Two people carry a 69 kg survey boat, one at each end. Give the one at the bow something to hold, about 340 N, which also takes the first knock against a quay.

Datum: the stem of the deck's skirt, x aft, z from the fenders' underside. From the stem the skirt's two faces run outward, swept back 25° from straight across, to y = ±169. They stand from z = 13 to 40, beyond about y = ±120 only to 33, and lean 1.2°. The hull lies bonded behind the skirt, and the two are about 8 mm thick together. Four 4.5 mm holes lead through both, square to the faces, at y = ±82, z = 22 and y = ±143, z = 23. Rubber fenders, 32 mm thick and 44 mm high, with 12 mm rounded outer edges, butt against the part at x = 98, where the skirt is at y = ±179.

Two upright steel plates, 3 mm thick, pass through it at y = ±126, from x = −13 to 16. They are already in place when it goes on from above. Wet hands, sun, fresh water. 100 a year.

A solid piece 44 mm high suits both jobs, so I rout it from thick ABS plate, rounding it from both sides. The plate must be black and UV-stabilised, as plain ABS turns brittle in the sun. At 100 a year a mould this size isn't worth its cost.

Its back fits the skirt's V, and its height and 12 mm rounded edges carry on the fenders' line. It is bonded over about 9,000 mm² of skirt, so 340 N shears the glue with 0.04 MPa on average. The hand pulls about 80 mm ahead of the bond's middle, which raises that to some 0.25 MPa at the stem, still little for a structural glue. Four screws from inside, into 3.3 mm pilots, keep it from peeling. Small reliefs clear the deck's corners.

The hand opening is 124 × 24 mm with 10 mm corners. It leaves a bar 21 mm thick in front. Treated as a simple beam across the opening, that bar sees under 2 MPa.

Square edges would dig into wet fingers under 340 N, so the opening is rounded by 5 mm above and below, all round in one pass of the cutter. The rounded bar still sees under 2 MPa. At the stem 6 mm of plastic stands behind the opening, and the rounding leaves 1 mm of it at the upper and lower faces. That is why the relief there is shallow, and the bar no thicker.

Slots 5.4 mm wide pass the steel uprights with 1.2 mm on each side, so the grip can be lowered over them and a knock on the grip does not reach them at once.

CAD program (CadQuery, mm):

```python
"""Bow grip, in the boat's coordinates: the brief's datum lies at x = 52, z = 183. Bonded to the skirt over its whole V, which takes a lift in shear; four screws through hull and skirt keep it from peeling."""

import math
import cadquery as cq

WALL = 3
BEAM, SHOULDER_X, SHOULDER_Y, BOW_FULLNESS = 325, 140, 174, 2.5  # the gunwale in plan, half widths
STEP_X = 840
SKIRT_Z = 196
RIM_Z = 213
GUNWALE_Z = 226
BAND_DRAFT = 1.2
BOND = 2
NOSE_TIP, NOSE_SWEEP = 52, 25  # the two upright bow faces
FENDER_W = 32
FENDER_Z0 = 183
FENDER_Z1 = 227
FENDER_R = 12
GRIP_Y, GRIP_HOLE, GRIP_HOLE_R, GRIP_HOLE_X, GRIP_JOINT_X = 72, (24, 124), 10, 33, 150
GRIP_EDGE_R = 5  # round the hand opening, above and below; it leaves 1 ahead of the relief at the stem
GRIP_SLOT, GRIP_SLOT_END, GRIP_PILOT = 5.4, 73, (3.3, 28)
BOW_POST_Y = 126
BOW_POST_FRONT = 39
SIDES = (-1, 1)  # port, starboard


def tan(degrees):
    return math.tan(math.radians(degrees))


LEAN = tan(BAND_DRAFT)


def gunwale(x, inset=0):
    """Half width of the decks' skirt at x, or of a line that runs inset inside it."""
    run = max(STEP_X - x, 0) / (STEP_X - SHOULDER_X)
    slope = (BEAM - SHOULDER_Y) * BOW_FULLNESS * run ** (BOW_FULLNESS - 1) / (STEP_X - SHOULDER_X)
    return BEAM - (BEAM - SHOULDER_Y) * run**BOW_FULLNESS - inset * math.hypot(1, slope)


BAND_IN = WALL + BOND - (GUNWALE_Z - RIM_Z) * LEAN  # of the hull's rim, from the gunwale


def grip_outline():
    """Starboard half of the bow grip in plan: its outer edge from the front, then its inner edge, which clears the skirt's foot, back to the stem."""
    x, flare = GRIP_JOINT_X, (GUNWALE_Z - SKIRT_Z) * LEAN + 0.1
    joint = cq.Vector(x, gunwale(x), 0)
    out = cq.Vector(gunwale(x - 0.5) - gunwale(x + 0.5), 1, 0).normalized()
    outer, inner = joint + out * FENDER_W, joint + out * flare
    knee = SHOULDER_X
    for _ in range(20):
        knee = NOSE_TIP - flare + gunwale(knee, -flare) * tan(NOSE_SWEEP)
    return [(0, GRIP_Y), (BOW_POST_FRONT - 2, BOW_POST_Y + 4), (outer.x, outer.y), (inner.x, inner.y), (knee, gunwale(knee, -flare)), (NOSE_TIP - flare, 0)]


def grip_plan():
    front, bulge, outer, inner, knee, stem = grip_outline()
    port_front, port_bulge, port_outer, port_inner, port_knee = [(x, -y) for x, y in (front, bulge, outer, inner, knee)]
    outline = (
        cq.Workplane("XY")
        .moveTo(*port_front)
        .threePointArc(port_bulge, port_outer)
        .lineTo(*port_inner)
        .lineTo(*port_knee)
        .lineTo(*stem)
        .lineTo(*knee)
        .lineTo(*inner)
        .lineTo(*outer)
        .threePointArc(bulge, front)
        .close()
        .val()
    )
    return (
        cq.Sketch()
        .face(outline)
        .vertices("<X")
        .fillet(40)
        .push([(NOSE_TIP + 4.5, 0)] + [(knee[0] + 1, side * (knee[1] - 1)) for side in SIDES])
        .circle(5.5, mode="s")  # reliefs for the deck's corners
    )


def grip_pilots():
    """The starboard screws' pilot holes, square to the hull's bow face; they start 1 inside the grip's side of the wall."""
    d, depth = GRIP_PILOT
    along = cq.Vector(tan(NOSE_SWEEP), 1, 0).normalized()
    ahead = cq.Vector(-1, tan(NOSE_SWEEP), 0).normalized()
    start = cq.Vector(NOSE_TIP, 0, (SKIRT_Z + RIM_Z) / 2) - ahead * (BAND_IN + 0.03 + WALL + 1)
    return (
        cq.Workplane(cq.Plane(start, along, ahead))
        .pushPoints([(90, 0), (158, 0)])
        .circle(d / 2)
        .extrude(depth + 1)
        .rotate((NOSE_TIP, 0, RIM_Z), (NOSE_TIP, 1, RIM_Z), -BAND_DRAFT)  # the bow faces' draft
    )


height = FENDER_Z1 - FENDER_Z0
length, width = GRIP_HOLE

opening = (
    cq.Workplane("XY", origin=(GRIP_HOLE_X, 0, FENDER_Z0))
    .rect(length, width)
    .extrude(height)
    .edges("|Z")
    .fillet(GRIP_HOLE_R)
)
slots = (
    cq.Workplane("XY", origin=(0, 0, FENDER_Z0))
    .pushPoints([(GRIP_SLOT_END - 40, side * BOW_POST_Y) for side in SIDES])
    .slot2D(80, GRIP_SLOT)
    .extrude(height)
)
# The edges that run round the hand opening, above and below
grip_hold = cq.selectors.BoxSelector(
    (GRIP_HOLE_X - length / 2 - 1, -width / 2 - 1, FENDER_Z0 - 1),
    (GRIP_HOLE_X + length / 2 + 1, width / 2 + 1, FENDER_Z1 + 1),
)
pilots = grip_pilots()

grip = (
    cq.Workplane("XY", origin=(0, 0, FENDER_Z0))
    .placeSketch(grip_plan())
    .extrude(height)
    .edges("<X and |Y")  # the fillet runs on round the grip's outside
    .fillet(FENDER_R)
    .cut(opening)
    .cut(slots)
    .faces("|Z")
    .edges(grip_hold)
    .fillet(GRIP_EDGE_R)
    .cut(pilots)
    .cut(pilots.mirror("XZ"))
)

result = grip
```
